On a small teaching robot the battery box sits on top of the deck's tail. This piece lies between them and holds the box down.

- The box's underside is flat, 69 × 33 mm, with rounded edges. The box has no mounting holes.
- The deck below is flat ABS. It is 25 mm wide under the box's rear end and widens toward the front.
- Box and cells weigh 64 g. Pupils may lift the whole robot by the box, which hangs the other 0.31 kg on this joint, centred about 65 mm ahead of the box's middle.
- A hand may press 50 N on the box.
- Dry, indoors.
- Five a year.

With no holes in the box, adhesive is the simple answer, and foam with adhesive on both faces needs no other fastener. The pad is laser-cut from 4 mm sheet.

At 52 × 20 mm it has about 1,040 mm² of contact. Lifting the robot by its box pulls with 3.1 N, about 65 mm ahead of the middle. That is 3 kPa, plus 22 kPa at the front edge from tilting, still a light load for such an adhesive. A 50 N hand presses with 48 kPa, which the foam takes by giving a little.

The 20 mm width stays inside the deck even at its narrowest point under the box, so no sticky edge hangs out. The corners are rounded to 2 mm, which leaves no sharp tip to start peeling.

The part in FreeCAD (millimetres):

```python
"""Battery pad."""

import FreeCAD as App
import Part
from FreeCAD import Vector

PAD_L = 52
PAD_W = 20
PAD_T = 4
PAD_CORNER = 2

pad = Part.makeBox(PAD_L, PAD_W, PAD_T, Vector(-PAD_L / 2, -PAD_W / 2, 0))
corners = [
    e for e in pad.Edges
    if e.BoundBox.ZLength > PAD_T / 2
]
pad = pad.makeFillet(PAD_CORNER, corners)

result = pad
Part.show(result)
```
